- Job: aim one infrared emitter and one phototransistor at a maze wall, and keep the emitter's light out of the receiver.
- Datum: the point on the circuit board's top below the optical axes, at the holder's front. Left and right are as seen looking forward.
- Emitter: 5 mm across, 7.6 mm long ahead of its flange, axis 9.5 mm up. Lead holes 12.1 mm back.
- Phototransistor: 3 mm across, 4.2 mm long ahead of its flange, axis 3.6 mm up. Lead holes 9.7 mm back.
- Board: 1.6 mm thick. Two 2.0 mm holes 6.7 mm back, one 2.4 mm left and one 8.1 mm right; one 2.2 mm hole 4.3 mm back, 6.4 mm right.
- The aim must survive wall crashes and be the same after a refit.
- Ten a year, used indoors.

Aim and darkness matter here, and strength hardly does. The holder is a solid black PETG block, 7 mm wide and 13 mm high, with 1.8 mm of plastic between the two bores. It is 7.5 mm long, so the emitter's tip comes level with the front while the phototransistor sits 3.3 mm inside its bore, shaded from the side.

Both parts push in from behind, up to their flanges, and are glued. The bores are 5.1 and 3.1 mm, with a small lead-in.

Two 2.05 mm pegs press into the board's 2.0 mm holes. They stand 10.5 mm apart and fix the angle without play, so the M2 screw through the 3.2 mm lug only holds the block down. The pegs are 1.4 mm long and stay within the board.

It prints lying on its back, which makes both bores upright and round. The pegs are trimmed flush with that face so that it lies flat.

The part in build123d (millimetres):

```python
"""Left sensor holder."""

from build123d import *

m2_print_hole = 2.4
lead_in, seat_lead_in = 0.3, 0.2
holder_w, holder_l, holder_h = 7, 7.5, 13
lug_reach, lug_l, lug_h, lug_screw = 9.2, 6, 3.2, (4.3, 6.4)
emitter_z, emitter_d, receiver_z, receiver_d, lamp_play = 9.5, 5, 3.6, 3, 0.1
pegs, peg_d, peg_l, peg_grip = [(6.7, -2.4), (6.7, 8.1)], 2, 1.4, 0.05  # two pegs, pressed into the board, set the aim
HIGH = (Align.CENTER, Align.CENTER, Align.MAX)

with BuildPart() as holder:
    with BuildSketch(Plane.YZ):
        Rectangle(holder_w, holder_h - holder_w / 2, align=(Align.CENTER, Align.MIN))
        with Locations((0, holder_h - holder_w / 2)):
            Circle(holder_w / 2)
    extrude(amount=holder_l)
    with Locations((holder_l, 0, 0)):
        Box(lug_l, lug_reach, lug_h, align=(Align.MAX, Align.MIN, Align.MIN))
    fillet(holder.edges().filter_by(Axis.Z).group_by(Axis.Y)[-1].sort_by(Axis.X)[0], 1.5)
    with Locations(*pegs):
        Cylinder((peg_d + peg_grip) / 2, peg_l, align=HIGH)
    chamfer(holder.edges().group_by(Axis.Z)[0], lead_in)
    split(bisect_by=Plane.YZ.offset(holder_l), keep=Keep.BOTTOM)
    with Locations((*lug_screw, lug_h)):
        Hole(m2_print_hole / 2, lug_h)
    for z, d in ((emitter_z, emitter_d), (receiver_z, receiver_d)):
        with Locations(Plane.YZ.offset(holder_l)), Locations((0, z)):
            CounterSinkHole((d + lamp_play) / 2, (d + lamp_play) / 2 + seat_lead_in, holder_l, counter_sink_angle=90)

result = holder.part
```
